Three equal servo motors drive a robot's wrist through spur gears in a closed, greased room. Each motor carries one of these pinions and is fitted from outside together with it.

Distances are from the motor's flange, along its shaft:

- Shaft: 19 mm diameter, ends at 32 mm, with a 6 mm key standing 2.5 mm proud and an M6 thread in its end.
- The motor's pilot reaches 6 mm; stay clear of it.
- Opening that the pinion passes through: 70 mm.
- Mating gear: 54 teeth, module 1.5, face from 67 to 81 mm, its axis parallel at 72 mm.
- Torque: 3.2 N m continuous, 10 N m peak, both directions; up to 5,000 rpm.
- The motor must come off with the pinion for service.

300 a year.

A centre distance of 72 mm at module 1.5 means 96 teeth in all, so the pinion has 42. Its tips measure 66 mm and pass the 70 mm opening with 2 mm all round.

The gear lies far beyond the shaft's end, so the teeth sit on a long 32 mm hub that starts 8 mm from the flange. The bore takes 24 mm of the shaft and stops at a shoulder on its end. An M6 screw, sunk inside the pinion, draws the two together and comes undone for service.

As the bore ends at a shoulder, a keyway cannot be broached through it. The slot is milled through the hub's wall from the side instead.

Peak torque makes 10 / 0.0315 = 317 N at the teeth, about 40 MPa at their roots. Strength is not the issue; wear at 5,000 rpm is. Hence 16MnCr5, hobbed, case hardened and ground in the bore. The overhang loads the motor's own bearings, which I accept at this force.

The part in CadQuery (millimetres):

```python
"""Wrist pinion. The motor's flange lies on z = 0 and its shaft points to -z, so distances from the flange count downward."""

import math
import cadquery as cq

CLEARANCE = 6.6
SINK = 11
LEAD_IN = 0.5
BACKLASH = 0.08
MOTOR_SHAFT, MOTOR_REACH, MOTOR_KEY = 19, 32, 6
PILOT_H = 6
WRIST_MODULE, WRIST_TEETH, WRIST_GEAR_W = 1.5, 42, 14
WRIST_PINION_REACH, WRIST_PINION_HUB = 81, 32
WRIST_PINION_GRIP = 28  # grip lies between the head and the joint face


def polar(radius, angle):
    return radius * math.cos(math.radians(angle)), radius * math.sin(math.radians(angle))


def tooth_angle(module, teeth, radius, backlash=BACKLASH):
    """Half the angle that an involute tooth fills at this radius."""
    pitch_r, pressure = module * teeth / 2, math.radians(20)
    there = math.acos(min(pitch_r * math.cos(pressure) / radius, 1))
    return math.degrees(math.pi / 2 / teeth - backlash / 2 / pitch_r + math.tan(pressure) - pressure - math.tan(there) + there)


def gear_outline(module, teeth, z=0):
    """Involute teeth, one of them on +x."""
    pitch_r = module * teeth / 2
    radii = [pitch_r + module * h for h in (-1.25, -0.7, -0.2, 0.4, 1)]
    flank = [(r, tooth_angle(module, teeth, r)) for r in radii]
    root_r, root_half = flank[0]
    step = 360 / teeth
    rim = cq.Workplane("XY", origin=(0, 0, z)).moveTo(*polar(root_r, -root_half))
    for k in range(teeth):
        rising = [polar(r, k * step - half) for r, half in flank]
        falling = [polar(r, k * step + half) for r, half in flank[::-1]]
        rim = (
            rim.spline(rising[1:], includeCurrent=True)
            .lineTo(*falling[0])
            .spline(falling[1:], includeCurrent=True)
            .lineTo(*polar(root_r, (k + 1) * step - root_half))
        )
    return rim.close()


def cylinder(d, start, end):
    return cq.Workplane("XY", origin=(0, 0, start)).circle(d / 2).extrude(end - start)


module = WRIST_MODULE
teeth = WRIST_TEETH
wide = WRIST_GEAR_W
reach = WRIST_PINION_REACH
hub = WRIST_PINION_HUB

mouth = -PILOT_H - 2
head = -MOTOR_REACH - WRIST_PINION_GRIP

# Gear and hub, with the shaft's bore; both rims of the mouth get a lead-in
pinion = (
    gear_outline(module, teeth, -reach)
    .extrude(wide)
    .union(cylinder(hub, wide - reach - 1, mouth))
    .cut(cylinder(MOTOR_SHAFT, -MOTOR_REACH, mouth))
    .faces(">Z")
    .edges()
    .chamfer(LEAD_IN)
)

# Keyway, open at the mouth
keyway = (
    cq.Workplane("YZ", origin=(0, 0, mouth))
    .slot2D(2 * (MOTOR_REACH + mouth - 1), MOTOR_KEY, 90)
    .extrude(hub)
)

# Clearance hole and counterbore for the cap screw
result = (
    pinion.cut(keyway)
    .cut(cylinder(CLEARANCE, head, -MOTOR_REACH))
    .cut(cylinder(SINK, -reach, head))
)
```
